- Keeps water and dust out of an inverter's electronics chamber where a heat sink closes openings in the chamber's back plate.
- It lies in a groove in the heat sink, 5 mm wide and 2.4 mm deep. The groove's centreline is a rectangle of 558 × 328 mm with 12 mm corner radii.
- The flat back plate is screwed down until it touches the sink, metal to metal.
- Squeeze wanted: 15 to 25% of the seal's free height.
- Static joint, opened only for repair.
- Outdoor air at -25 to 50 °C on one side, driven by fans; IP66. The sink also carries 3 × 460 + 4 × 180 = 2,100 W of heat from power modules.
- 20,000 a year.

The plates close metal to metal, so the groove's depth alone sets the squeeze. A round cord of 3 mm in a 2.4 mm groove is pressed by 0.6 mm, or 20%, the middle of the range asked for.

Rubber changes shape but hardly volume, so it needs somewhere to go. The cord's section is 7.1 mm² and the groove's 5 × 2.4 = 12 mm². It fills 59%, which leaves room to spread and to grow with heat. A full groove would hold the plates apart.

I choose silicone because it stays elastic in the cold and stands the warmth of the sink.

It is moulded as a closed ring in the groove's own shape, 558 × 328 mm with 12 mm corners. Cord cut from a reel would have a butt joint, a likely place for a leak. The moulded corners also lie in the groove without being forced round.

CAD program (OpenSCAD, mm):

```openscad
// Sink seal.

$fn = 96;

SEAL_D = 3;
SINK_SEAL = [558, 328, 12];  // width, height, corner radius of the centre line

eps = 0.01;

module seal(size, d) {
    radius = size[2];
    x = size[0] / 2 - radius;
    y = size[1] / 2 - radius;

    translate([0, 0, d / 2]) {
        // straight runs, reaching slightly into the corners
        for (side = [-1, 1]) {
            translate([0, side * size[1] / 2, 0])
                rotate([0, 90, 0])
                    cylinder(d = d, h = 2 * (x + eps), center = true);
            translate([side * size[0] / 2, 0, 0])
                rotate([90, 0, 0])
                    cylinder(d = d, h = 2 * (y + eps), center = true);
        }

        // corners
        for (corner = [[x, y, 0], [-x, y, 90], [-x, -y, 180], [x, -y, 270]])
            translate([corner[0], corner[1], 0])
                rotate([0, 0, corner[2]])
                    rotate_extrude(angle = 90)
                        translate([radius, 0])
                            circle(d = d);
    }
}

seal(SINK_SEAL, SEAL_D);
```
